Shells 200 to 800 mm across hang on the lower roll of a beading machine and turn with their edge running against a sliding stop, which sets the bead's distance from that edge. From the lower shaft's axis, the stop is carried on the ends of two 18 mm rods, tapped M10, 95 mm to each side and 52 mm up, and it travels 300 mm along a fixed horn 120 mm across; at the back of its travel it stands round an arm 150 mm wide, in which a moving nose comes down to 63 mm above the axis. The roll's crest, on which the shells hang, is 63 mm above the axis; 60 stops are made a year, for workshops with dust and loose scale.

The stop must offer a flat face to rims of very different size, yet let horn and arm through. A 12 mm plate of S355, laser cut, does both.

It is 400 mm wide and reaches 193 mm below the axis. A 200 mm shell hangs down to 137 mm, so its lower rim lies wholly on the plate. The rim of an 800 mm shell bears out to 200 mm each side, where it is still 9 mm above the axis.

A 123 mm hole clears the horn by 1.5 mm. Above it, a notch 154 mm wide clears the arm by 2 mm each side, and its floor, 61 mm up, stays under the nose at its lowest.

The shell's edge sweeps over the screws to the rods, so their heads lie in counterbores 6 mm deep, with 6 mm of steel left beneath. Counterbores of 20 mm and holes of 11 mm give the M10 button heads some play, so the rods can settle in their guides before they are tightened.

The part in FreeCAD (millimetres):

```python
"""Gauge plate. Origin on the lower shaft's axis; z = 0 is the face that the work runs on."""

import FreeCAD as App
import Part
from FreeCAD import Vector

Z_LOW = 898
HEAD_W = 150
SIDE_T = 15
Y_SIDE, HEAD_GAP = HEAD_W / 2, HEAD_W - 2 * SIDE_T
HORN_D = HEAD_GAP
GAUGE_W = 400
GAUGE_T = 12
Z_GAUGE = 705
Z_GAUGE_TOP = 996
Z_GAUGE_NOTCH = 959  # under the rocker's nose at its lowest
GAUGE_HOLE, GAUGE_HOLE_D = Vector(0, -69, 0), 7
GAUGE_SCREW_SEAT = (20, 6)  # roomy, so that the rods settle to their brackets before they are tightened
Y_ROD = 95
Z_ROD = 950
CLEAR = {3: 3.4, 4: 4.5, 5: 5.5, 6: 6.6, 8: 9, 10: 11, 12: 13.5, 16: 17.5}
PZ = Vector(0, 0, 1)


def plate(points, thickness):
    """A plate below z = 0 with a closed outline through (u, v) or (u, v, corner radius)."""
    corners = [Vector(p[0], p[1], 0) for p in points]
    solid = Part.Face(Part.makePolygon(corners + corners[:1])).extrude(PZ * -thickness)
    for u, v, radius in (p for p in points if len(p) == 3):
        middle = Vector(u, v, -thickness / 2)
        solid = solid.makeFillet(radius, [e for e in solid.Edges if e.CenterOfMass.distanceToPoint(middle) < 0.01])
    return solid


def drill(at, diameter, depth):
    """The cutter for a hole that goes down from a point."""
    cutter = Part.makeCylinder(diameter / 2, depth, at - PZ * depth)
    return cutter.rotated(at, PZ, 90)  # seam towards +y, where the slot opens the large bore


top, bottom, half, notch, floor = Z_GAUGE_TOP - Z_LOW, Z_GAUGE - Z_LOW, GAUGE_W / 2, Y_SIDE + 2, Z_GAUGE_NOTCH - Z_LOW
part = plate([
    (-half, bottom, 10), (half, bottom, 10), (half, top, 20),
    (notch, top, 5), (notch, floor, 6), (30, floor), (30, 0),
    (-30, 0), (-30, floor), (-notch, floor, 6), (-notch, top, 5),
    (-half, top, 20),
], GAUGE_T)
part = part.cut(drill(Vector(0, 0, 0), HORN_D + 3, GAUGE_T))
part = part.cut(drill(GAUGE_HOLE, GAUGE_HOLE_D, GAUGE_T))
for s in (-1, 1):
    at = Vector(s * Y_ROD, Z_ROD - Z_LOW, 0)
    part = part.cut(drill(at, CLEAR[10], GAUGE_T))
    part = part.cut(drill(at, *GAUGE_SCREW_SEAT))

result = part.removeSplitter()
Part.show(result)
```
